We need the fixed mount for a small over-centre latch, 200,000 a year. It sits on the flat end wall of a steel tub, 0.6 mm thick, which must stay watertight. Take the wall's face as x = 0 and the height of the lever's pivot as z = 0.

The pivot is a 3.0 mm pin at x = 5, across the latch, and must turn freely. The lever straddles the mount, with 13.6 mm between its cheeks. Beyond 3 mm from the wall, stay within 5.5 mm of the pivot's axis, because the lever sweeps round it. Fully open, the edge of the lever's web arrives 0.9 mm from the wall at z = 5.5, and must find its stop there.

The flat of the wall runs from z = -32 to 10, with a rim overhanging from z = 9.5.

Loads: 300 N upward at the pivot, or 30 N on the tip of the open lever, 34 mm from the pivot. It is washed daily in a dishwasher.

A watertight wall rules out rivets or screws, so the mount is projection welded. It is a plate with two folded ears, made in a progressive die from 0.91 mm 304 strip. Quarter-hard strip, yielding at 515 MPa, is needed: at 300 N I estimate that the corners of the ears' roots just reach that, which leaves no margin.

The plate is 13 mm wide, for 0.3 mm of play beside each cheek. It runs from z = -26 to 6, and its top, 9.4 mm wide, gives the open lever its stop. Three projections, 0.4 mm high, stand 13 mm apart. With 26 mm between the outer two, the 300 N pull, 5 mm out, adds only 300 x 5 / 26 = 58 N of peel.

The ears are rounded to 4 mm about the pivot, inside the lever's sweep, and their 3.2 mm holes give the pin 0.2 mm of play. A small notch under each ear relieves the lower end of its fold.

The model, in FreeCAD:

```python
"""Latch base. Plate with two ears and a row of weld projections; its back is at x = 0, the ears' holes are at z = 0."""

import math
import FreeCAD as App
import Part
from FreeCAD import Vector

STRIP = 0.91
PIVOT_X = 5
PLAY = 0.2
BASE_W, BASE_FOOT, BASE_R, EAR_R = 13, 26, 2.5, 4
BASE_TOP = 6
DIMPLE_D, DIMPLE_UP = 2, 3.5
DIMPLE_DEPTH = 0.4  # behind each dimple a projection stands so high, and melts into the wall
WELDS, WELD_PITCH = 3, 13  # one row of weld dimples
RIVET_D = 3
FOLD = 2 * STRIP  # outside radius of the ears' bends


def arc(a, b, c):
    return Part.Arc(a, b, c).toShape()


def channel(back, tips, width):
    """Section of a strip folded to a U, from its outer face at x = back to its edges at x = tips."""
    y = width / 2

    def bend(radius, side):
        """Points of a bend, from the ear to the back."""
        x, mid = back + FOLD, radius * math.sqrt(0.5)
        return (
            Vector(x, side * (y - FOLD + radius), 0),
            Vector(x - mid, side * (y - FOLD + mid), 0),
            Vector(x - radius, side * (y - FOLD), 0),
        )

    outer_a, outer_b = bend(FOLD, -1), bend(FOLD, 1)
    inner_a, inner_b = bend(STRIP, -1), bend(STRIP, 1)
    return Part.Face(Part.Wire([
        Part.makeLine(Vector(tips, -y, 0), outer_a[0]),
        arc(*outer_a),
        Part.makeLine(outer_a[2], outer_b[2]),
        arc(*reversed(outer_b)),
        Part.makeLine(outer_b[0], Vector(tips, y, 0)),
        Part.makeLine(Vector(tips, y, 0), Vector(tips, y - STRIP, 0)),
        Part.makeLine(Vector(tips, y - STRIP, 0), inner_b[0]),
        arc(*inner_b),
        Part.makeLine(inner_b[2], inner_a[2]),
        arc(*reversed(inner_a)),
        Part.makeLine(inner_a[0], Vector(tips, STRIP - y, 0)),
        Part.makeLine(Vector(tips, STRIP - y, 0), Vector(tips, -y, 0)),
    ]))


def ear_outline():
    a, b = Vector(0, 0, -EAR_R), Vector(PIVOT_X, 0, -EAR_R)
    c, d = Vector(PIVOT_X, 0, EAR_R), Vector(0, 0, EAR_R)
    return Part.Face(Part.Wire([
        Part.makeLine(a, b),
        arc(b, Vector(PIVOT_X + EAR_R, 0, 0), c),
        Part.makeLine(c, d),
        Part.makeLine(d, a),
    ]))


def corners(plate, z):
    """The plate's edges along x at height z."""
    return [
        e for e in plate.Edges
        if all(abs(v.Z - z) < 1e-6 for v in e.Vertexes)
        and abs(e.Vertexes[0].Y - e.Vertexes[-1].Y) < 1e-6
    ]


def base_plate():
    """The base's plate, with a relief notch under each ear."""
    neck = BASE_W - 2 * FOLD
    shoulder = -EAR_R - STRIP
    foot = Part.makeBox(STRIP, BASE_W, BASE_FOOT + shoulder, Vector(0, -BASE_W / 2, -BASE_FOOT))
    foot = foot.makeFillet(BASE_R, corners(foot, -BASE_FOOT))
    foot = foot.makeFillet(STRIP, corners(foot, shoulder))

    a, b = Vector(0, -neck / 2, shoulder), Vector(0, neck / 2, shoulder)
    c, d = Vector(0, neck / 2, -EAR_R), Vector(0, neck / 2, BASE_TOP)
    e, f = Vector(0, -neck / 2, BASE_TOP), Vector(0, -neck / 2, -EAR_R)
    top = Part.Face(Part.Wire([
        Part.makeLine(a, b),
        arc(b, Vector(0, neck / 2 - STRIP / 2, shoulder + STRIP / 2), c),
        Part.makeLine(c, d),
        Part.makeLine(d, e),
        Part.makeLine(e, f),
        arc(f, Vector(0, -neck / 2 + STRIP / 2, shoulder + STRIP / 2), a),
    ])).extrude(Vector(STRIP, 0, 0))
    top = top.makeFillet(STRIP, corners(top, BASE_TOP))
    return foot.fuse(top)


def dimples(x):
    """The row of weld dimples, as domes that stand toward the wall from x."""
    r = DIMPLE_D / 2
    radius = (r**2 + DIMPLE_DEPTH**2) / (2 * DIMPLE_DEPTH)
    half = math.degrees(math.atan2(DIMPLE_DEPTH, r))
    tip = x - DIMPLE_DEPTH
    return [
        Part.makeSphere(
            radius,
            Vector(tip + radius, 0, DIMPLE_UP - BASE_FOOT + k * WELD_PITCH),
            Vector(-1, 0, 0),
            90 - 2 * half,
            90,
            360,
        )
        for k in range(WELDS)
    ]


rivet_holes = Part.makeCylinder(
    (RIVET_D + PLAY) / 2, 2 * BASE_W, Vector(PIVOT_X, -BASE_W, 0), Vector(0, 1, 0)
)

section = channel(0, PIVOT_X + 2 * EAR_R, BASE_W)
section.translate(Vector(0, 0, -BASE_W))
outline = ear_outline()
outline.translate(Vector(0, -BASE_W, 0))

base = section.extrude(Vector(0, 0, 2 * BASE_W))
base = base.common(outline.extrude(Vector(0, 2 * BASE_W, 0)))
base = base.cut(rivet_holes)
base = base.fuse(base_plate()).removeSplitter()
base = base.cut(dimples(STRIP))
base = base.fuse(dimples(0)).removeSplitter()

result = base
Part.show(result)
```
